Soft contact face of a robot fingertip, over a touch sensor. Datum: the fingertip's hinge axis; y to the finger's back, z to the tip.

- Bonded to a metal tip about 16 mm wide that narrows to a blunt, rounded end. In side view its seat runs from (-15, 10) to (-14.6, 21.4), turns through a 10 mm radius and goes straight on to (-35, 39).
- A sensor 10.4 x 15.2 x 2.6 mm, with 2 mm corners, lies on the sloping flat, centred 12.4 mm up from the corner at (-14.6, 21.4). It must feel what the pad touches.
- Working force 8 N, at most about 18 N when the finger grips, mostly over the sensor, which is made for 20 N.
- A handle of 28 kg, carried in four hooked fingers, bears on each tip with about 69 N.
- Must grip smooth, dry goods and settle round small edges.
- Neighbouring fingertips come as near as about 17.5 mm, centre to centre, when closed.
- Quantity: 2,000 a year.

The pad must pass force to the sensor and still settle round an edge, so I make it of silicone, pressed in a mould and bonded to the seat.

It is solid and completes the rounded shape of the metal tip, standing only 0.1 mm proud of it. At the usual contact point it stands about 6.4 mm above the seat. Less the 2.6 mm sensor, that leaves about 3.8 mm of silicone to deform. Toward the hinge it thins out to the metal's edge.

The pocket underneath is 0.05 mm larger than the sensor all round and exactly as deep, so the pad rests on the sensor's face and on the seat together.

A carried handle presses harder than any grip, with 69 N on each tip. Spread over the sensor's 10.4 x 15.2 mm that is 0.44 MPa, which silicone bears. But it is over three times the sensor's 20 N, so the overload that the sensor's maker permits must be known to reach 69 N before the hand carries such a handle.

Grooves cross the contact face every 1.45 mm, 0.55 mm wide and 0.35 mm deep. On smooth, dry goods it is the silicone's plain contact that grips, and the grooves take 38% of that face. What they give is ribs that yield round small edges, and room for dust and damp. They are shallow against the 3.8 mm of silicone over the sensor.

The part in CadQuery (millimetres):

```python
"""Fingertip pad."""

import math
import cadquery as cq

GLUE = 0.05
RIB_PITCH, RIB_GAP, RIB_DEPTH = 1.45, 0.55, 0.35
DISTAL = [(-12.6, 4.5, 8, 1, 7.4), (-13.6, 10, 5.6, 10, 7.5), (-15.6, 14, 1.8, 16.6, 7.6), (-19.3, 17.6, -3.8, 23, 7.7), (-24.5, 21.6, -11.8, 28.8, 7.9),
          (-29.5, 25.9, -19.8, 33, 7.9), (-33.2, 29.8, -26, 35.9, 7.1), (-35.3, 33.1, -30.4, 37.2, 5.3), (-35.7, 35.6, -33.6, 37.3, 2.4)]
DISTAL_FULLNESS = 2.5
DISTAL_SEAT = [(-15, 10, 0), (-14.6, 21.4, 10), (-35, 39, 0)]  # the pad's edge
SENSOR = (10.4, 15.2, 2.6)  # tactile array of 9.6 x 14.4 on its carrier
DISTAL_SENSOR_AT = 12.4


def running(steps):
    """The distance covered before each step and after the last."""
    totals = [0]
    for step in steps:
        totals.append(totals[-1] + step)
    return totals


def reached(keys, key):
    """How many of the rising keys lie at or below key."""
    return sum(k <= key for k in keys)


def smooth(rows, count):
    """So many rows at even steps, on curves that pass through the given rows and never overshoot them."""
    steps = [math.dist(a[:4], b[:4]) for a, b in zip(rows, rows[1:])]
    rates = [[(v - u) / h for u, v in zip(a, b)] for a, b, h in zip(rows, rows[1:], steps)]
    slopes = [rates[0], *([2 * p * q / (p + q) if p * q > 0 else 0 for p, q in zip(a, b)] for a, b in zip(rates, rates[1:])), rates[-1]]
    starts, out = running(steps), []
    for i in range(count):
        s = i * starts[-1] / (count - 1)
        k = min(reached(starts, s), len(steps)) - 1
        t, h = (s - starts[k]) / steps[k], steps[k]
        out.append([(1 + 2 * t) * (1 - t) ** 2 * a + t * (1 - t) ** 2 * h * p + t * t * (3 - 2 * t) * b + t * t * (t - 1) * h * q
                    for a, b, p, q in zip(rows[k], rows[k + 1], slopes[k], slopes[k + 1])])
    return out


def between(rows, keys, key):
    """The row at key, where keys rise along the rows."""
    k = max(min(reached(keys, key), len(rows) - 1), 1)
    t = (key - keys[k - 1]) / (keys[k] - keys[k - 1])
    return [a + (b - a) * t for a, b in zip(rows[k - 1], rows[k])]


def arch(half, high, fullness, count):
    """Points at even steps over half a superellipse, from +half to -half."""
    fine = []
    for k in range(401):
        rise, side = math.sin(k * math.pi / 400) ** (2 / fullness) if 0 < k < 400 else 0, math.cos(k * math.pi / 400)
        fine.append((half * math.copysign(abs(side) ** (2 / fullness), side), high * rise))
    run = running(math.dist(a, b) for a, b in zip(fine, fine[1:]))
    return [between(fine, run, run[-1] * k / count) for k in range(count + 1)]


def ring(y0, z0, y1, z1, half, fullness, inset=0.0):
    """Points round an oval section that spans from (y0, z0) to (y1, z1) in side view, starting at the latter."""
    centre, span = cq.Vector(0, (y0 + y1) / 2, (z0 + z1) / 2), cq.Vector(0, y1 - y0, z1 - z0)
    across = span.normalized()
    side = arch(span.Length / 2 - inset, half - inset, fullness, 14)
    return [centre + across * u + cq.Vector(x, 0, 0)
            for u, x in side[:-1] + [(u, -x) for u, x in side[:0:-1]]]


def loops_through(rings):
    return [cq.Wire.assembleEdges([cq.Edge.makeSpline(r, periodic=True, parameters=list(range(len(r) + 1)))]) for r in rings]


def ribbed_tip(rows, fullness, start):
    """A fingertip from start along its front to its end, with a groove round it at every rib pitch."""
    fine = smooth(rows, 120)
    run = running(math.dist(a[:2], b[:2]) for a, b in zip(fine, fine[1:]))
    stations = [(run[-1], 0)]
    while (s := stations[-1][0] - RIB_PITCH + RIB_GAP) > start:
        stations += [(s, 0), (s - RIB_GAP / 2, RIB_DEPTH), (s - RIB_GAP, 0)]
    rings = [ring(*between(fine, run, s), fullness, inset - 0.1) for s, inset in stations[::-1]]
    return cq.Workplane(obj=cq.Solid.makeLoft(loops_through(rings), True))


def seat_plane(seat, along):
    """The flat of a pad's seat: y runs up it, z out of it."""
    a, b = max(zip(seat, seat[1:]), key=lambda pair: math.dist(pair[0][:2], pair[1][:2]))
    way = cq.Vector(0, b[0] - a[0], b[1] - a[1]).normalized()
    return cq.Plane(cq.Vector(0, *a[:2]) + way * along, cq.Vector(1, 0, 0), cq.Vector(1, 0, 0).cross(way))


DISTAL_SENSOR = seat_plane(DISTAL_SEAT, DISTAL_SENSOR_AT)


def distal_pad_zone():
    return (
        cq.Workplane("YZ")
        .polyline([corner[:2] for corner in DISTAL_SEAT] + [(-45, 39), (-45, DISTAL_SEAT[0][1])])
        .close()
        .extrude(30, both=True)
        .edges(">Y")
        .fillet(DISTAL_SEAT[1][2])
    )


def sensor_room(plane):
    outline = cq.Sketch().rect(SENSOR[0] + 2 * GLUE, SENSOR[1] + 2 * GLUE).vertices().fillet(2).reset()
    return cq.Workplane(plane).workplane(offset=-1).placeSketch(outline).extrude(SENSOR[2] + 1)


result = (
    ribbed_tip(DISTAL, DISTAL_FULLNESS, 6)
    .intersect(distal_pad_zone())
    .cut(sensor_room(DISTAL_SENSOR))
)
```
